Each end of a carrier's front axle holds a steering gearbox in a collar 222 mm across and 28 mm deep, flush with the axle's top. This part joins that collar to the axle's end, a welded box 123 mm deep and 130 mm wide. Heights count from the box's underside. A stop tongue 36 mm wide enters from the inboard side between 8 and 28 mm up, and is already in place. So is the yoke under it, an 8 mm plate level with the box's underside, which grips this part's lower rim round the inboard half and is welded to it. A peg on the turning leg sweeps inside, out to a radius of 107 mm and up to 28 mm. Driving pulls the wheel with 2.2 kN at the ground, 934 mm below the collar. Four a year, for outdoor use.

The wheel's pull reaches the collar as a moment of 2.2 kN × 0.934 m = 2.1 kN m. Held over the collar's own 28 mm, that would be a couple of about 74 kN. Spread over the axle's whole 123 mm it falls to 17 kN. So the part is a tube as deep as the axle, welded to it from top to bottom.

I roll it from 4 mm S235, cut flat by laser, and weld the seam. The bore is 222.4 mm, which lets the collar drop in and leaves the peg about 4 mm. The collar has only 0.2 mm a side, so after welding I grind the seam flush inside and roll the tube round again until the collar goes in.

The tongue needs a way in. A notch about 40 mm wide and 28 mm high does this. It is open at the lower rim, so the shroud can be lowered over the tongue. Cutting it in the flat blank costs no extra step.

CAD program (build123d, mm):

```python
"""Collar shroud. Carries the collar over the axle's whole depth.

z counts from the ground, so the underside of the axle's box is at z = 825. The steering axis is at x = y = 0, and -x points inboard.
"""

from math import radians, sin, tan
from build123d import *

SIDES = (1, -1)
CUT = Mode.SUBTRACT
PLATE = 4
AXLE_TOP = 948
AXLE_UNDER = 825
YOKE_T = 8
COLLAR_D = 222
SHROUD_BORE, SHROUD_NOTCH = COLLAR_D + 0.4, 20  # the notch, in degrees, passes the stop
SHROUD_D = SHROUD_BORE + 2 * PLATE
STOP_T = 20
PEG_TOP = AXLE_UNDER + YOKE_T + STOP_T


def outline(corners):
    """A face through corners (u, v) or (u, v, radius)."""
    return rounded_face([(Vector(c[0], c[1]), c[2] if len(c) > 2 else 0) for c in corners])


def rounded_face(corners):
    ends = []
    for (before, _), (corner, radius), (after, _) in zip(corners[-1:] + corners, corners, corners[1:] + corners[:1]):
        a, b = (before - corner).normalized(), (after - corner).normalized()
        half = radians(a.get_angle(b)) / 2
        ends.append((corner + a * (radius / tan(half)), corner + (a + b).normalized() * (radius / sin(half) - radius), corner + b * (radius / tan(half))) if radius else (corner,))
    edges = []
    for this, following in zip(ends, ends[1:] + ends[:1]):
        if len(this) == 3:
            edges.append(Edge.make_three_point_arc(*this))
        if (following[0] - this[-1]).length > 1e-6:
            edges.append(Edge.make_line(this[-1], following[0]))
    return Face(Wire(edges))


def slab(plane, corners, thick, mode=Mode.ADD):
    with BuildSketch(plane) as sketch:
        add(outline(corners))
    extrude(sketch.sketch, amount=thick, mode=mode)


def rounds(d, spots, zs, mode=Mode.ADD):
    with Locations(*[s * Pos(0, 0, sum(zs) / 2) for s in spots]):
        Cylinder(d / 2, abs(zs[1] - zs[0]), mode=mode)


def disc(d, zs, mode=Mode.ADD):
    rounds(d, [Pos()], zs, mode)


with BuildPart() as part:
    disc(SHROUD_D, (AXLE_UNDER, AXLE_TOP))
    disc(SHROUD_BORE, (AXLE_UNDER, AXLE_TOP), CUT)
    slab(Plane.XY.offset(AXLE_UNDER), [(0, 0), *((-SHROUD_D, s * SHROUD_D * tan(radians(SHROUD_NOTCH / 2))) for s in SIDES)], PEG_TOP - AXLE_UNDER, CUT)

result = part.part
```
